- Closes the far end of a linear slide and holds up one end of its cover.
- Datum (mm): centreline x 0, machine surface z 0. The plate must not touch that surface.
- Base end: 61 wide, M6 threads at x ±18, z 5.5.
- Two uprights, 3 thick, tab in at x ±26, from z 43.1 to 57.9.
- A shelf, 3 thick with its top at z 77, has two 13 wide tabs at x ±11.5.
- A 10 mm grease nozzle enters at x 0, z 26.5.
- Square nuts, 7 x 2.2, slide through into channels at x ±27.7, z 10, standing on edge.
- The cover, 62 wide inside with 1.5 inner bend radius and underside at z 77, slides off endways over the plate.
- Takes knocks, but no drive load. Workshop air.
- 300 a year.

This is a flat profile full of openings, with no drive load, so it is laser-cut from 3 mm S235 and blackened after its bracket is welded.

It is 61 wide, to match the base. Its lower edge stops at z 0.7, so that the base alone meets the machine. The M6 screws have 0.3 of play all round in their holes, so a plate that ended at z 0.3 could sink to z 0 and touch. Ending at z 0.7 leaves a gap of 0.4 with the plate at its lowest, and 1.5 of steel under each M6 hole. The top corners are cut 3, which lets the cover's bends slide past.

The upright slots are 4 x 15 and the top notches 14 wide and 3 deep. That is loose enough to drop the tabs in by hand before tack-welding. The M6 holes are 6.6.

A 12 mm hole passes the nozzle with 1 all round. Two 3 x 8 windows let the square nuts into the side channels without taking the plate off.

The model, in OpenSCAD:

```openscad
// End plate, drawn flat: X is the brief's x, Y is its z, and Z runs through the thickness, outward from the base.

$fn = 96;

WIDTH = 61;
HEIGHT = 77;
CLEAR_M6 = 6.6;  // clearance hole
PLATE_T = 3;
PLATE_CHAMFER = 3;
END_SCREW_SPAN = 36;
END_SCREW_Z = 5.5;
PLATE_LIFT = 0.7;  // the plate ends above the base's mounting face, even when it sinks by the 0.3 of play round its screws
SLOT_X = 26;
SLOT_Z = 50.5;
SLOT_W = 4;
SLOT_H = 15;
NOTCH_W = 14;
GREASE_HOLE_D = 12;  // for a push-type gun, in line with the grease nipple inside
NUT_WINDOW_X = 27.5;
NUT_WINDOW = [3, 8];  // square nuts slide through it into each side slot
COVER_SCREW_SPAN = 23;
SIDE_SLOT_Z = 10;
RAIL_Z = 7;
NIPPLE_Z = 19.5;

module end_outline() {
    difference() {
        polygon([
            [-WIDTH / 2, PLATE_LIFT],
            [WIDTH / 2, PLATE_LIFT],
            [WIDTH / 2, HEIGHT - PLATE_CHAMFER],
            [WIDTH / 2 - PLATE_CHAMFER, HEIGHT],
            [-WIDTH / 2 + PLATE_CHAMFER, HEIGHT],
            [-WIDTH / 2, HEIGHT - PLATE_CHAMFER]
        ]);
        for (side = [-1, 1]) {
            translate([side * COVER_SCREW_SPAN / 2, HEIGHT])
                square([NOTCH_W, 2 * PLATE_T], center = true);
            translate([side * SLOT_X, SLOT_Z])
                square([SLOT_W, SLOT_H], center = true);
            translate([side * END_SCREW_SPAN / 2, END_SCREW_Z])
                circle(d = CLEAR_M6);
        }
    }
}

linear_extrude(PLATE_T)
    difference() {
        end_outline();
        translate([0, RAIL_Z + NIPPLE_Z])
            circle(d = GREASE_HOLE_D);
        for (side = [-1, 1])
            translate([side * NUT_WINDOW_X, SIDE_SLOT_Z])
                square(NUT_WINDOW, center = true);
    }
```
